Design the carrying handle for a 12 kg underwater vehicle. One person lifts the vehicle out of the water with it, wearing gloves.

It stands on the vehicle's flat top. Two vertical M6 x 60 cap screws hold it, 58 mm either side of the centre. Below the handle's feet each screw passes 46.6 mm of other parts and then needs 7 mm for its lock nut. The heads must be reachable from above with a straight key.

The lifting load is 260 N, straight up. The transport case leaves 85 mm above the vehicle's top. Expect salt water, and knocks against ladders and quay walls. We build 100 a year.

The screws decide the feet: 60 − 46.6 − 7 leaves 6.4 mm, so the heads sit on seats 6 mm above the top. The seats are slots 11 mm wide, open to the ends, and the key comes straight down.

The handle is a one-piece bridge, 18 mm wide and 52 mm high, with legs leaning inward by 25°. The bar is 15 mm deep and leaves 37 mm for the fingers. If it is treated as simply supported at the screws, 260 N gives 130 × 58 = 7.5 N m on about 600 mm³ with the edges rounded, or 13 MPa.

The leaning legs narrow the opening from 96 mm at the feet to 61 mm under the bar. That is room for three gloved fingers, which I accept for short lifts.

At 100 a year it is milled from 6061-T6 flat bar. The long edges are rounded to 4 mm for the hand, and the part is anodised.

The model, in build123d:

```python
"""Handle. The origin lies on the vehicle's top, midway between the screws; y points up, and x runs from screw to screw."""

import math
from build123d import *

LENGTH = 480
HANDLE_BOLT, HANDLE_W, HANDLE_H, HANDLE_BAR, HANDLE_FOOT, HANDLE_LEAN, HANDLE_R = 58, 18, 52, 15, 20, 25, 4
HANDLE_SEAT, HANDLE_NOTCH = 6, 11  # for the bolts' heads
CLEAR = {2: 2.4, 3: 3.4, 4: 4.5, 5: 5.5, 6: 6.6}
DOWN = (Align.CENTER, Align.CENTER, Align.MAX)
Y = Vector(0, 1, 0)
SIDES = (-1, 1)


def spot(point, way, across=None):
    """A place whose z axis points along way."""
    return Location(Plane(Vector(point), x_dir=across, z_dir=way))


def outline(*corners):
    """A flat outline through (x, y); a third number rounds that corner, or chamfers it if negative."""
    with BuildSketch() as sketch:
        Polygon(*[c[:2] for c in corners], align=None)
        for x, y, size in (c for c in corners if len(c) > 2):
            corner = sketch.vertices().sort_by_distance((x, y, 0))[0]
            fillet(corner, size) if size > 0 else chamfer(corner, -size)
    return sketch.sketch


def bore(d, depth):
    Cylinder(d / 2, depth, align=DOWN, mode=Mode.SUBTRACT)


def handle_outline(below=0):
    """The bridge from the side, its legs drawn on for so much below the feet."""
    lean, toe, heel, under = math.tan(math.radians(HANDLE_LEAN)), HANDLE_BOLT + HANDLE_FOOT / 2, HANDLE_BOLT - HANDLE_FOOT / 2, HANDLE_H - HANDLE_BAR
    half = [(heel - under * lean, under, 8), (heel + below * lean, -below), (toe + below * lean, -below), (toe - HANDLE_H * lean, HANDLE_H, 16)]
    return outline(*half, *[(-c[0], *c[1:]) for c in reversed(half)])


with BuildPart() as handle:
    extrude(handle_outline(HANDLE_FOOT), HANDLE_W / 2, both=True)
    fillet(handle.edges().group_by(Axis.Z)[0] + handle.edges().group_by(Axis.Z)[-1], HANDLE_R)
    Box(2 * LENGTH, HANDLE_FOOT + 1, HANDLE_W + 1, align=(Align.CENTER, Align.MAX, Align.CENTER), mode=Mode.SUBTRACT)
    with BuildSketch(Plane.XZ.offset(-HANDLE_SEAT)):  # seats for the bolts' heads, open to the ends
        with GridLocations(2 * HANDLE_BOLT + HANDLE_FOOT, 0, 2, 1):
            SlotCenterToCenter(HANDLE_FOOT, HANDLE_NOTCH)
    extrude(amount=-HANDLE_H, mode=Mode.SUBTRACT)
    with Locations(*[spot((s * HANDLE_BOLT, HANDLE_H, 0), Y) for s in SIDES]):
        bore(CLEAR[6], HANDLE_H)

result = handle.part
```
